A steel band clamp, 24 mm wide, holds a hose support on a robot's painted aluminium arm, and something must lie between them to grip and to protect the paint. The arm is 114.5 mm across at the clamp's middle and tapers slightly; the clamp closes to about 119.9 mm and can be drawn tighter. The hose pulls sideways with up to 30 N, 202 mm from the arm's axis, and its weight adds about 4 N. The place is a welding shop at 0 to 45 °C, and 500 arms are built a year.

The pull tries to turn the clamp round the arm with 30 × 0.202 = 6.1 N m, which asks for 6,060/57 = 106 N of grip at the surface. Rubber gives that friction at a modest clamp force and follows the taper, where bare steel would touch on one edge.

I cut a strip from 3 mm self-adhesive EPDM sheet and wind it on; a moulded sleeve would have to pass over the arm's wider ends. The clamp squeezes it by 0.3 mm at the middle. The strip is 52 mm wide, so 14 mm shows on each side of the band and keeps its edges off the paint. It stops 2° short of a full turn, a 2 mm gap that keeps the ends from overlapping.

The part in CadQuery (millimetres):

```python
"""Upper arm pad band."""

import cadquery as cq

PAD_W = 52
PAD_T = 3
d = 114.5

result = (
    cq.Workplane("XZ")
    .center((d + PAD_T) / 2, 0)
    .rect(PAD_T, PAD_W)
    .revolve(358, (-(d + PAD_T) / 2, 0, 0), (-(d + PAD_T) / 2, 1, 0))
    .rotate((0, 0, 0), (0, 0, 1), 1)
)
```
